A 140 mm hardener tank works at up to 0.25 MPa and under vacuum, and its cover must lift off quickly for cleaning without loose bolts. On the tank's axis lies a rim of 124 mm inside and 152 mm outside diameter, with a gasket of 138 mm mean diameter standing proud of it; four M8 bolts hinge outwards from an 84 mm radius at 45, 135, 225 and 315 degrees, with nuts that have a 20 mm base. The cover carries five G1/4 fittings for vent, vacuum, relief, air and a straight level probe, which need about 40 mm between centres for spanners; amine hardener and solvent touch it, and 240 are made a year.

Pressure lifts with π/4 x 138² x 0.25 = 3,700 N, so each bolt holds about 930 N. For a flat disc held at the gasket, 8 mm thickness gives 1.24 x 0.25 x 69² / 8² = 23 MPa. The bolts pull 15 mm outside the gasket, which adds up to 6 x 3,700 x 15 / (2π x 69 x 8²) = 12 MPa, so 35 MPa in all. That is low enough to stand the holes, and 8 mm also gives each G1/4 port six turns of thread without a welded boss.

So the cover is one flat piece of 304, laser-cut, tumbled and polished. The disc is 164 mm across and overlaps the rim by 6 mm all round. Four ears of 19 mm radius reach 12 mm past the bolts, enough for the nuts' bases, and 20 mm fillets blend them into the disc.

Each ear has a 9 mm slot open to the outside. The nut is loosened a few turns, the bolt swings out and nothing gets lost. All five ports lie inside the rim, at least 42 mm apart.

CAD program (FreeCAD, mm):

```python
"""Small lid."""

import math
import FreeCAD as App
import Part
from FreeCAD import Vector

G14 = 13.16
CLEAR = {4: 4.5, 5: 5.5, 6: 6.6, 8: 9}
SMALL_D = 140
LID_T = 8
CLAMP_ANGLES = (45, 135, 225, 315)
CLAMP_OUT = 14
SMALL_PORTS = {"vent": (-46, 20), "vacuum": (0, 4), "relief": (-4, -42), "air": (42, -18), "level": (34, 30)}
UP = Vector(0, 0, 1)


def holes(d, depth, points, z=0):
    return [Part.makeCylinder(d / 2, depth, Vector(x, y, z), UP) for x, y in points]


def line(a, b):
    return Part.LineSegment(a, b).toShape()


def short_arc(centre, a, b):
    """The arc of less than half a turn from a to b."""
    out = (a + b) * 0.5 - centre
    mid = centre + out * ((a - centre).Length / out.Length)
    return Part.Arc(a, mid, b).toShape()


def flip(v):
    return Vector(v.x, -v.y, v.z)


def lid_outline(d):
    """A disc with a slotted ear for each swing bolt."""
    r = d / 2 + CLAMP_OUT
    disc_r, ear_r, fillet_r = r - 2, 19, 20
    slot_r = CLEAR[8] / 2
    origin = Vector(0, 0, 0)
    ear = Vector(r - 7, 0, 0)

    # One ear, pointing along +x; the fillet touches both the disc and the ear
    reach = disc_r + fillet_r
    x = (reach**2 + ear.x**2 - (ear_r + fillet_r) ** 2) / (2 * ear.x)
    corner = Vector(x, math.sqrt(reach**2 - x**2), 0)
    on_disc = corner * (disc_r / reach)
    on_ear = ear + (corner - ear) * (ear_r / (ear_r + fillet_r))

    # The slot runs out through the tip of the ear
    mouth = Vector(ear.x + math.sqrt(ear_r**2 - slot_r**2), slot_r, 0)
    slot_end = Vector(r, slot_r, 0)

    step = 360 / len(CLAMP_ANGLES)
    turn = App.Rotation(UP, step)
    section = [
        short_arc(flip(corner), flip(on_disc), flip(on_ear)),
        short_arc(ear, flip(on_ear), flip(mouth)),
        line(flip(mouth), flip(slot_end)),
        Part.Arc(flip(slot_end), Vector(r - slot_r, 0, 0), slot_end).toShape(),
        line(slot_end, mouth),
        short_arc(ear, mouth, on_ear),
        short_arc(corner, on_ear, on_disc),
        short_arc(origin, on_disc, turn.multVec(flip(on_disc))),
    ]
    edges = [e.rotated(origin, UP, angle) for angle in CLAMP_ANGLES for e in section]
    return Part.Face(Part.Wire(edges))


lid = lid_outline(SMALL_D).extrude(Vector(0, 0, LID_T))
result = lid.cut(holes(G14, LID_T, SMALL_PORTS.values()))
Part.show(result)
```
